This part closes the open side of a dryer timer's case and hangs the timer behind the dryer's control panel. Origin: shaft axis, on the part's outer face; z toward the panel; mm.

- Panel: steel, 0.6 to 0.8 thick, in front of this part; its cut-outs will follow it. One screw must lock the timer and earth this part.
- Case rim: x ±36, y −41 to 34.5, to be closed.
- Bush for the shaft: 9.4 body, pressed in from below, with a flange underneath. The shaft takes 50 N sideways at z 15.5.
- Gear journal, 4.0 diameter, at (−8.6, −30.0).
- Case screws, 2.5 diameter: countersunk, 5 mm head, at (0, −38), head 0.3 below the face; pan head, 2 high, at (17.5, 29.5), seat at z −4.
- Whole timer within 115 x 80.
- Warm, linty air; 300,000 a year.

One sheet has to cover and hang the timer and be earthed, so I stamp it from 0.8 mm DC01 steel and zinc plate it. A progressive die pierces, extrudes the collar and blanks the outline; a press then bends and embosses.

Two domes, 1.6 mm high, carry the panel. Two hooks stand with their undersides 0.6 mm above the domes, so they grip the panel as the timer is twisted in, and their leading edges are turned up to find the slots. An ear takes the single screw, and a small lug at its end finds the place.

A 2 mm screw head on the flat sheet would stand above the domes, so one screw sits in a countersunk dimple and the other in a 4 mm pocket. The bush is held in an extruded collar with 1.4 mm of straight bore, where a plain pierced hole would offer 0.8 mm. Relief notches beside the bends keep the sheet from tearing.

The model, in FreeCAD:

```python
"""Plate."""

import FreeCAD as App
import Part
from FreeCAD import Vector
from math import cos, radians, sin, tan

CASE_W = 72
CASE_REAR = 34.5
CORNER_R = 2.5
SCREW_HEAD = 5
SCREW_HOLE = 2.8
DIMPLE_AT, POCKET_AT = (0, -38), (17.5, 29.5)  # the two plate screws
PLAY = 0.2
PLATE_T, PLATE_R, PLATE_FRONT, PLATE_REAR = 0.8, 0.4, -47.3, 38
STEP_X, NOTCH_X, NOTCH_Y, RELIEF = -9.2, 12, -40, 1
EAR_X, EAR_W, EAR_Y, EAR_HOLE_Y, EAR_HOLE_D, LUG_W, LUG_H = 27.3, 7.4, -57, -49.8, 4, 2.4, 1.8
DOME_X, DOME_D, DOME_H = 24, 6.6, 1.6
COLLAR_D, COLLAR_H = 11, 1.8
POCKET_R, POCKET_FLOOR_R, POCKET_DEEP = 6.7, 4.2, 4
SCREW_SUNK, DIMPLE_FLOOR_R, DIMPLE_HOLE = 0.3, 1.8, 3.4
PANEL_GAP = 0.6  # between the domes' tops and the hooks' undersides: it grips a panel of 0.6 to 0.8
HOOK_H, JOG, LIP_ROOT, LIP_SKEW = DOME_H + PANEL_GAP + PLATE_T, 2 * PLATE_R + PLATE_T, 0.8, 27
HOOKS = [(0, -PLATE_FRONT, -8.5, 6, 14, 9.3, 2), (180, PLATE_REAR, -7.3, 8, 14, 3.8, 0.5)]  # turn, edge, heel, web, length, width, taper
COARSE = 0.8
PINION_TEETH = 12
WHEEL_TEETH = 66
PINION_WAY = 254
ARBOR_D = 4

ORIGIN, X, Z = Vector(0, 0, 0), Vector(1, 0, 0), Vector(0, 0, 1)


def polar(length, angle):
    return length * cos(radians(angle)), length * sin(radians(angle))


PINION_AT = polar(COARSE * (PINION_TEETH + WHEEL_TEETH) / 2, PINION_WAY)


def rounded(corners):
    """A face in the XY plane from its corners, (x, y) or (x, y, radius)."""
    points, bends = [Vector(corner[0], corner[1], 0) for corner in corners], []
    for before, point, after, corner in zip(points[-1:] + points, points, points[1:] + points[:1], corners):
        if len(corner) == 3:
            a, b = (before - point).normalize(), (after - point).normalize()
            half = a.getAngle(b) / 2
            trim = corner[2] / tan(half)
            middle = point + (a + b).normalize() * (corner[2] / sin(half) - corner[2])
            bends.append((point + a * trim, middle, point + b * trim))
        else:
            bends.append((point, None, point))
    edges = []
    for last, (start, middle, end) in zip(bends[-1:] + bends, bends):
        edges.append(Part.LineSegment(last[2], start).toShape())
        if middle is not None:
            edges.append(Part.Arc(start, middle, end).toShape())
    return Part.Face(Part.Wire(edges))


def mirrored(corners):
    return [(-x, *rest) for x, *rest in reversed(corners)]


def underside(section, depth):
    """A section of the plate's top face, moved `depth` into the metal."""
    points, moved = [Vector(corner[0], corner[1], 0) for corner in section], []
    downs = [(b - a).normalize().cross(Z) for a, b in zip(points, points[1:])]
    for point, corner, a, b in zip(points, section, downs[:1] + downs, downs + downs[-1:]):
        point = point + (a + b) * (depth / (1 + a.dot(b)))
        moved.append((point.x, point.y, *(r + (depth if a.cross(b).z > 0 else -depth) for r in corner[2:])))
    return moved


def form_section(section, depth, close_at):
    """The face of a section, upright in the XZ plane."""
    moved = underside(section, depth)
    face = rounded(moved + [(moved[-1][0], close_at), (moved[0][0], close_at)])
    return face.rotated(ORIGIN, X, 90)


def plate_form(depth, reach=45):
    """All that lies under the formed sheet's top face (depth 0) or under its underside (depth PLATE_T)."""
    outer_r, dome_r, sink = PLATE_R + PLATE_T, (DOME_D ** 2 / 4 + DOME_H ** 2) / (2 * DOME_H), SCREW_HEAD / 2 + SCREW_SUNK
    rim = POCKET_R + 2
    pocket = [(0, -POCKET_DEEP), (POCKET_FLOOR_R, -POCKET_DEEP, 1), (POCKET_R, 0, 1.5), (rim, 0)]

    def jog(x, y, height, length, width):
        section = [(-1, 0), (PLATE_R, 0, PLATE_R), (PLATE_R, height, outer_r), (length - depth, height)]
        side = form_section(section, depth, -2).rotated(ORIGIN, Z, -90)
        return side.translated(Vector(x, y, 0)).extrude(Vector(width, 0, 0))

    form = Part.makeBox(2 * reach, 3 * reach, reach, Vector(-reach, -1.5 * reach, -depth - reach))

    # Domes, collar, the dimple for the front screw and the pocket for the rear one
    for x in (-DOME_X, DOME_X):
        form = form.fuse(Part.makeSphere(dome_r - depth, Vector(x, 0, DOME_H - dome_r)))
    dome_feet = [edge for edge in form.Edges
                 if not edge.Degenerated and isinstance(edge.Curve, Part.Circle) and abs(edge.Curve.Center.z + depth) < 0.001]
    form = form.makeFillet(PLATE_R + depth, dome_feet)
    collar = [(0, COLLAR_H + outer_r), (COLLAR_D / 2, COLLAR_H + outer_r, outer_r), (COLLAR_D / 2, 0, PLATE_R), (COLLAR_D / 2 + 1, 0)]
    form = form.fuse(form_section(collar, depth, -2).revolve(ORIGIN, Z, 360))
    dimple = [(0, DIMPLE_FLOOR_R - sink), (DIMPLE_FLOOR_R, DIMPLE_FLOOR_R - sink, PLATE_R / 2), (sink, 0, 1.5), (sink + 2, 0)]
    dimple_at = Vector(*DIMPLE_AT, 0)
    form = form.cut(form_section(dimple, depth, 1).translated(dimple_at).revolve(dimple_at, Z, 360))
    pocket_at = Vector(*POCKET_AT, 0)
    pocket_face = form_section(pocket, depth, 1).translated(pocket_at)
    form = form.cut(pocket_face.revolve(pocket_at, -Z, 180))
    for turn in (0, 180):
        form = form.cut(pocket_face.rotated(pocket_at, Z, turn).extrude(Vector(0, reach, 0)))

    # The hooks that twist into the dryer's panel, and the lug that finds the ear's place on it
    for turn, edge, heel, _, length, width, _ in HOOKS:
        hook = jog(heel - 1 + depth, -edge, HOOK_H, JOG + width + 2, length + 2 - 2 * depth)
        form = form.fuse(hook.rotated(ORIGIN, Z, turn))
        # The lead-in lip: the whole leading edge is turned up by 45 degrees
        ramp = (
            form_section([(-2, 0), (0, 0, PLATE_R), (width, width)], depth, -2)
            .translated(Vector(0, -2 * width, 0))
            .extrude(Vector(0, 4 * width, 0))
            .rotated(ORIGIN, Z, -LIP_SKEW)
            .translated(Vector(heel + length - LIP_ROOT, -edge - JOG, HOOK_H))
        )
        room = Part.makeBox(
            length, width + 2 - 2 * depth, reach,
            Vector(heel + 1 - depth, -edge - JOG - width - 2 + PLATE_T + depth, HOOK_H - reach / 2),
        )
        form = form.fuse(ramp.common(room).rotated(ORIGIN, Z, turn))
    lug = jog(EAR_X - LUG_W / 2 - PLATE_T + depth, EAR_Y + RELIEF, LUG_H + outer_r, 4, LUG_W + 2 * PLATE_T - 2 * depth)
    return form.fuse(lug)


def plate_outline():
    """Counter-clockwise from the front left corner: front hook, notch, ear with its lug, rear hook."""
    half, r = CASE_W / 2, PLATE_R
    hooks = []
    for turn, edge, heel, web, length, width, taper in HOOKS:
        corners = [(heel - RELIEF, -edge, r), (heel - RELIEF, RELIEF - edge, r), (heel, RELIEF - edge, r), (heel, -edge - JOG - width, 1.5),
                   (heel + length - taper, -edge - JOG - width, 1), (heel + length, -edge - JOG, r), (heel + web, -edge - JOG, r), (heel + web, -edge, r)]
        hooks.append([(-x, -y, radius) if turn else (x, y, radius) for x, y, radius in corners])
    lug = [(LUG_W / 2, EAR_Y - r), (LUG_W / 2, EAR_Y + RELIEF, r), (LUG_W / 2 + RELIEF, EAR_Y + RELIEF, r), (LUG_W / 2 + RELIEF, EAR_Y, r), (EAR_W / 2, EAR_Y, 1)]
    return [(-half, PLATE_FRONT, CORNER_R), *hooks[0], (NOTCH_X, PLATE_FRONT, 1), (NOTCH_X, NOTCH_Y, r), (EAR_X - EAR_W / 2, NOTCH_Y, r),
            *[(EAR_X + x, *rest) for x, *rest in mirrored(lug) + lug], (half, NOTCH_Y, CORNER_R), (half, PLATE_REAR, CORNER_R), *hooks[1],
            (STEP_X, PLATE_REAR, 1), (STEP_X, CASE_REAR, r), (-half, CASE_REAR, CORNER_R)]


PLATE_HOLES = [(*PINION_AT, ARBOR_D + PLAY), (*DIMPLE_AT, DIMPLE_HOLE),
               (*POCKET_AT, SCREW_HOLE), (EAR_X, EAR_HOLE_Y, EAR_HOLE_D)]  # x, y, diameter

blank = rounded(plate_outline()).translated(Vector(0, 0, -2 * POCKET_DEEP)).extrude(Vector(0, 0, 4 * POCKET_DEEP))
for x, y, d in PLATE_HOLES:
    blank = blank.cut(Part.makeCylinder(d / 2, 4 * POCKET_DEEP, Vector(x, y, -2 * POCKET_DEEP)))

plate = (
    plate_form(0)
    .cut(plate_form(PLATE_T))
    .common(blank)
    .cut(Part.makeCylinder(COLLAR_D, COLLAR_H, Vector(0, 0, COLLAR_H)))
    .cut(Part.makeBox(EAR_W, EAR_W, LUG_H, Vector(EAR_X - EAR_W / 2, EAR_Y - EAR_W / 2, LUG_H)))
    .removeSplitter()
)

result = plate
Part.show(result)
```
